Please design the shaft that pulls a clicker press's arm down 25 mm and lifts it again, one turn per trip. Distances run rearward from the link's middle plane.

- Link: bore 90 mm, 44 wide, in a bush 100 outside. It pulls upward on the shaft with 59 kN.
- Two frame bushes, bore 60, centred at 68 and 218. Their outer flange faces lie at 26 and 260.
- Brake drum and clutch collars: bore 55, keyways 16 wide, at 260.2 to 349.5 and 388.5 to 430. An end plate closes the row with an M16 bolt.
- Rolling key: 20 mm, half sunk in the shaft opposite the throw, from 285 to 425. It is withdrawn rearward and brings about 470 N m before friction.

The shaft enters from the front through a 116 mm hole, centred 12.5 above its axis. Greased, dusty indoor use, 2,000 strokes a day, 200 shafts a year.

The link pulls 68 mm ahead of the front bush's middle, so the 60 mm journal bends with 59 kN x 68 mm = 4.0 kN m. Over a section modulus of 21,200 mm3 that is 190 MPa at every stroke, so I turn the shaft from quenched and tempered 42CrMo4 bar.

The throw is half the stroke, 12.5 mm. The 90 mm eccentric still surrounds the journal, with 45 - 12.5 - 30 = 2.5 mm to spare at its low side. A 104 mm disc in front of it covers the link's bush and keeps the link from creeping forward, yet passes the 116 mm hole.

The front shoulder and the one that seats the brake drum stand 234.3 mm apart. The bushes' flange faces are 234 mm apart, which leaves 0.3 mm of float. Eccentric and journals are ground. An undercut 3 mm wide beside the disc gives the wheel room to run out. The rolling key's bed is open at the rear end, so the key comes out without moving the shaft.

CAD program (build123d, mm):

```python
"""Eccentric shaft."""

from collections import namedtuple
from build123d import *

Chamfer = namedtuple("Chamfer", "leg")
RUN = 0.06  # off a journal in an H8 bore
SLIP = 0.02  # off a shaft under a keyed hub
END_PLAY = 0.2
BROKEN, BEVEL, NOSE, LEAD = map(Chamfer, (0.5, 1, 1.5, 2))  # edges of cut pieces
PITCH = {4: 0.7, 5: 0.8, 6: 1, 8: 1.25, 10: 1.5, 12: 1.75, 14: 2, 16: 2, 20: 2.5, 44: 7, 84: 2, 13.16: 1.337}
KEY = {8: (7, 4, 3.3, 0.3), 16: (10, 6, 4.3, 0.5)}  # DIN 6885 by width: height, depth in the shaft, in the hub, chamfer
ECCENTRICITY = 12.5
FRONT_BOSS_Y = 30
REAR_BOSS_Y = 256
JOURNAL_D = 60
JOURNAL_FILLET = 1.5
BUSH_FLANGE_T = 4
ECCENTRIC_D = 90
BIG_END_W = 44
SHAFT_HEAD_D, SHAFT_Y0, SHAFT_Y1, CLUTCH_SEAT_D = 104, -30, 429, 55
SHAFT_KEY_W, SHAFT_KEYS = 16, ((306, 63), (409, 32))  # middle, length
END_BOLT_M, END_BOLT_IN, LEAD_IN, UNDERCUT = 16, 28, (2, 0.3), (3, 0.4)  # at the eccentric's ends: length, depth
HEAD_Y, CHEEK_Y = -BIG_END_W / 2 - 0.3, FRONT_BOSS_Y - BUSH_FLANGE_T - END_PLAY / 2
ROLL_D = 20
ROLL_AT = (0, -CLUTCH_SEAT_D / 2)
DRUM_Y = REAR_BOSS_Y + BUSH_FLANGE_T + END_PLAY
DRUM_POCKET_Y = 285
Y = Vector(0, 1, 0)
Z = Vector(0, 0, 1)


def outline(corners):
    """A face through the corners, rounded or chamfered where a corner says so."""
    with BuildSketch() as face:
        Polygon(*[c[:2] for c in corners], align=None)
        for u, v, edge in (c for c in corners if len(c) == 3):
            corner = face.vertices().sort_by_distance((u, v, 0))[0]
            if isinstance(edge, Chamfer):
                chamfer(corner, edge.leg)
            else:
                fillet(corner, edge)
    return face.sketch


def oblong(u0, u1, v0, v1, *radius):
    return [(u0, v0, *radius), (u1, v0, *radius), (u1, v1, *radius), (u0, v1, *radius)]


def turned(corners, axis=Axis.Z):
    """A revolved outline of (radius, place along Z or Y)."""
    with BuildPart() as part:
        with BuildSketch(Plane.XZ if axis == Axis.Z else Plane.XY):
            add(outline(corners))
        revolve(axis=axis)
    return part.part


def rod(at, way, d, length):
    return Solid.make_cylinder(d / 2, length, Plane(origin=at, z_dir=way))


def tapped(at, way, d, depth):
    """A blind thread, drilled three pitches deeper."""
    return rod(at, way, d, depth) + rod(at, way, round(d - PITCH[d], 1), depth + 3 * PITCH[d])


def cut(*tools):
    add(list(tools), mode=Mode.SUBTRACT)


def tap(at, way, d, depth):
    cut(tapped(at, way, d, depth))


def key_seat(crown, out, along, width, length, corner=0):
    """A closed keyway in a shaft, DIN 6885."""
    with BuildPart(mode=Mode.PRIVATE) as seat:
        with BuildSketch(Plane(origin=crown, x_dir=along, z_dir=out).offset(-KEY[width][1])):
            SlotOverall(length, width)
        extrude(amount=KEY[width][0])
        if corner:
            fillet(seat.faces().sort_by(Axis(crown, out))[0].edges(), corner)
    cut(seat.part)


journal, seat, eccentric, head = (JOURNAL_D - RUN) / 2, (CLUTCH_SEAT_D - SLIP) / 2, (ECCENTRIC_D - RUN) / 2, SHAFT_HEAD_D / 2
cheek = journal + JOURNAL_FILLET + END_PLAY
with BuildPart() as shaft:
    add(turned([(0, 0), (cheek, 0), (cheek, CHEEK_Y), (journal, CHEEK_Y, JOURNAL_FILLET), (journal, DRUM_Y, BROKEN), (seat, DRUM_Y), (seat, SHAFT_Y1, NOSE), (0, SHAFT_Y1)], Axis.Y))
    with Locations((0, 0, ECCENTRICITY)):
        add(turned([(0, SHAFT_Y0), (head, SHAFT_Y0, BEVEL), (head, HEAD_Y), (eccentric, HEAD_Y), (eccentric, CHEEK_Y - LEAD_IN[0]), (eccentric - LEAD_IN[1], CHEEK_Y), (0, CHEEK_Y)], Axis.Y))
        cut(turned(oblong(eccentric - UNDERCUT[1], head, HEAD_Y, HEAD_Y + UNDERCUT[0]), Axis.Y))  # for the grinding wheel
    with Locations((0, DRUM_POCKET_Y, ROLL_AT[1])):
        cut(turned([(0, -ROLL_D / 2), (ROLL_D / 2, -ROLL_D / 2, ROLL_D / 2 - 0.05), (ROLL_D / 2, SHAFT_Y1), (0, SHAFT_Y1)], Axis.Y))  # the rolling key's bed, ball milled
    for y, length in SHAFT_KEYS:
        key_seat((0, y, CLUTCH_SEAT_D / 2), Z, Y, SHAFT_KEY_W, length)
    tap((0, SHAFT_Y1, 0), -Y, END_BOLT_M, END_BOLT_IN)

result = shaft.part
```
